- This piece supports the end of a cable conduit from below, where it leaves a robot's turret. A hood clamps the conduit from above.
- Datum: centre of the cable opening, on the flat casting face z = 0. The conduit leaves toward +x.
- Conduit: corrugated, 29.8 mm outside, grooves 3 mm apart, axis 21 mm above the face. It ends inside the hood, whose mouth is at x = 47.
- Casting: M4 threads at (37, ±22.5). On the +y side the face curves up at 22 mm radius, starting 16.5 mm from the centre line.
- Hood: its pocket spans x = 26.6 to 47 and is 54.8 mm wide up to z = 5.25, then 30 mm wide. Its lugs press down at z = 5.25 round both screws.
- The conduit flexes as the shoulder swings through 165°, and must not pull out.
- It is fitted after the conduit is in place.
- Quantity: 300 a year.

Since the conduit is already lying there, the cradle has to slide in beneath it, so it is an open trough. It is 20 mm long and stops 6 mm below the conduit's axis. Two ribs 1 mm high and 3 mm apart drop into the corrugations and take the pull, so the clamp need not squeeze the conduit. The last 4 mm flare by 1.5 mm, so the conduit does not bend over a sharp edge.

Ears 5.25 mm high reach out to 54 mm across. The hood's lugs rest on them, and the same two M4 screws hold both pieces. From 16.5 mm out, the underside of the +y ear is rounded and follows the casting's curve 0.2 mm off it, at 21.8 mm radius about the same centre. It rises to 2.9 mm at the edge, where the curve has risen about 2.7 mm, so the cradle does not rock on it. A straight bevel to that height, from 14.9 mm out, would stand at 1.8 mm at the +y screw and the casting at 0.8 mm, so the ear would hang 1.0 mm clear there and the screw would bend it. The rounded underside leaves the screw only 0.2 mm to draw down.

PA12 sintered from powder gives the fine ribs and the rounded underside without a mould, which 300 a year would not justify.

CAD program (CadQuery, mm):

```python
"""Port cradle."""

import cadquery as cq

CLEAR = 4.5  # M4
CONDUIT_D = 29.8
CLAMP_L = 20
CLAMP_EAR = 10.5
CLAMP_PITCH = 45
CURVE_Y, CURVE_R, CURVE_GAP = 16.5, 22, 0.2  # where the casting's curve starts, its radius, and how far the cradle stays off it
REACH, HIGH = 47, 21  # the conduit's mouth; it leaves toward +x

# The cradle before it is bored
r, half, ear = CONDUIT_D / 2 - 0.3, CLAMP_PITCH / 2 + 4.5, CLAMP_EAR / 2
top = HIGH - 6
cradle = (
    cq.Workplane("YZ", origin=(REACH - CLAMP_L, 0, 0))
    .polyline([(-half, 0), (half, 0), (half, ear), (r, ear), (r, top), (-r, top), (-r, ear), (-half, ear)])
    .close()
    .extrude(CLAMP_L)
)

# Flared at the mouth; two ribs engage the corrugations.
r = CONDUIT_D / 2
ribs = [
    p
    for x in (4 - CLAMP_L, 7 - CLAMP_L)
    for p in ((x - 0.6, r), (x - 0.4, r - 1), (x + 0.4, r - 1), (x + 0.6, r))
]
bore = (
    cq.Workplane("XZ", origin=(REACH, 0, HIGH))
    .polyline([
        (-1.5 * CLAMP_L, 0), (-1.5 * CLAMP_L, r), *ribs,
        (-4, r), (0, r + 1.5), (CLAMP_L / 2, r + 1.5), (CLAMP_L / 2, 0),
    ])
    .close()
    .revolve(360, (0, 0), (1, 0))
)
screws = (
    cq.Workplane("XY")
    .pushPoints([(REACH - CLAMP_L / 2, y) for y in (-CLAMP_PITCH / 2, CLAMP_PITCH / 2)])
    .circle(CLEAR / 2)
    .extrude(CLAMP_EAR)
)

# follows the casting's curve on the +y side
curve = (
    cq.Workplane("YZ")
    .moveTo(CURVE_Y, -1)
    .rect(CONDUIT_D, 6, centered=False)
    .extrude(REACH + 1)
    .cut(cq.Workplane("YZ").moveTo(CURVE_Y, CURVE_R).circle(CURVE_R - CURVE_GAP).extrude(REACH + 1))
)

result = cradle.cut(bore).cut(screws).cut(curve)
```
